A service robot has an emergency stop button in a pocket at each end, below its load deck. This part holds the button. The datum is the centre of the button's seat; the button faces forward.

- Button: standard 22 mm type for a 22.3 panel hole, clamped by a nut from behind.
- Deck: underside 32 above the datum. Two M4 countersunk screws come down through it, 18 to each side and 16 behind. Nuts can't be held from below once the deck is closed.
- Pocket in the plastic cover: 120 wide, up to 22 above the datum, open below; the cover's skin is about 27 ahead.
- Load: a palm strikes with 250 N, straight back.
- Fingers should not get past the button into the inside.
- 600 a year.

The blow decides the thickness. The button hangs below the deck, so 250 N at a lever of 30.5 bends the top fold with 7.6 N m. The flange is 54 wide, of which its two nut holes leave 43; at 3 mm the section modulus there is 43 × 3² / 6 = 65 mm³, and the stress is 118 MPa, half the 235 of this steel. At 2 mm it would be 270 MPa, and the flange would yield.

The flange runs 27 back under the deck, and two 5.4 holes take pressed-in M4 nuts, so the screws go in from above alone. Around the 22.3 hole the plate is 46 high. Its sides fold forward by 23 until they span the pocket's full 120, which screens the way past the button and leaves about 4 mm to the skin. One laser-cut blank with three bends gives all this.

The model, in FreeCAD:

```python
"""Stop bracket. Drawn about the button's seat; the button looks along -y."""

import math

import FreeCAD as App
import Part
from FreeCAD import Vector

CLINCH_HOLE = {3: 4.2, 4: 5.4, 5: 6.4, 6: 8.7}
WALL = 3
RIM_Z = 295
DECK_TOP = 360
DECK_T = 4
DECK_Z = DECK_TOP - WALL - DECK_T
POCKET_W = 120
STOP_Y, STOP_Z, STOP_T, STOP_HOLE, STOP_SCREW = 395, 321, 3, 22.3, (18, 379)  # IEC 60947-5-1 panel hole; the head stands 8 proud, for a flat palm
Z = Vector(0, 0, 1)


def pair(x, y=0):
    return [(x, y), (-x, y)]


def outline(corners):
    """A face through corners (x, y) or (x, y, radius)."""
    points = [Vector(c[0], c[1], 0) for c in corners]
    bends = []
    for corner, before, p, after in zip(corners, [points[-1], *points], points, [*points[1:], points[0]]):
        if len(corner) == 3:
            r = corner[2]
            a, b = (before - p).normalize(), (after - p).normalize()
            angle = a.getAngle(b) / 2
            reach = r / math.tan(angle)
            middle = p + (a + b).normalize() * (r / math.sin(angle) - r)
            bends.append((p + a * reach, middle, p + b * reach))
        else:
            bends.append((p,))
    edges = []
    for bend, following in zip(bends, [*bends[1:], bends[0]]):
        if len(bend) == 3:
            edges.append(Part.Arc(*bend).toShape())
        edges.append(Part.LineSegment(bend[-1], following[0]).toShape())
    return Part.Face(Part.Wire(edges))


def folded(path, t):
    """The section of bent sheet that lies to the left of path. Inside radii are t, or a corner's third number."""
    points = [Vector(p[0], p[1], 0) for p in path]
    ways = [(b - a).normalize() for a, b in zip(points, points[1:])]
    near, far = [], []
    for corner, p, a, b in zip(path, points, [ways[0], *ways], [*ways, ways[-1]]):
        q = p + Z.cross(a + b) * (t / (1 + a.dot(b)))
        r, turn = corner[2] if len(corner) == 3 else t, round(a.cross(b).z, 9)
        near.append((p.x, p.y, r + t * (turn > 0)) if turn else (p.x, p.y))
        far.append((q.x, q.y, r + t * (turn < 0)) if turn else (q.x, q.y))
    return outline(near + far[::-1])


def extrude_both(face, amount):
    return face.translated(Z * -amount).extrude(Z * (2 * amount))


top, half = DECK_Z - STOP_Z, STOP_Z - RIM_Z - 3
plate = extrude_both(folded([(-POCKET_W / 2, -23), (-36, 0), (36, 0), (POCKET_W / 2, -23)], STOP_T), half)
# Turned so that the section's x and y run along y and z
flange = extrude_both(folded([(27, top), (0, top), (0, 0)], STOP_T), 27).rotated(Vector(0, 0, 0), Vector(1, 1, 1), 120)
bracket = plate.fuse(flange).removeSplitter()

holes = [Part.makeCylinder(STOP_HOLE / 2, 100, Vector(0, -50, 0), Vector(0, 1, 0))]
for x, y in pair(STOP_SCREW[0], STOP_Y - STOP_SCREW[1]):
    holes.append(Part.makeCylinder(CLINCH_HOLE[4] / 2, 100, Vector(x, y, -50)))

result = bracket.cut(holes).removeSplitter()
Part.show(result)
```
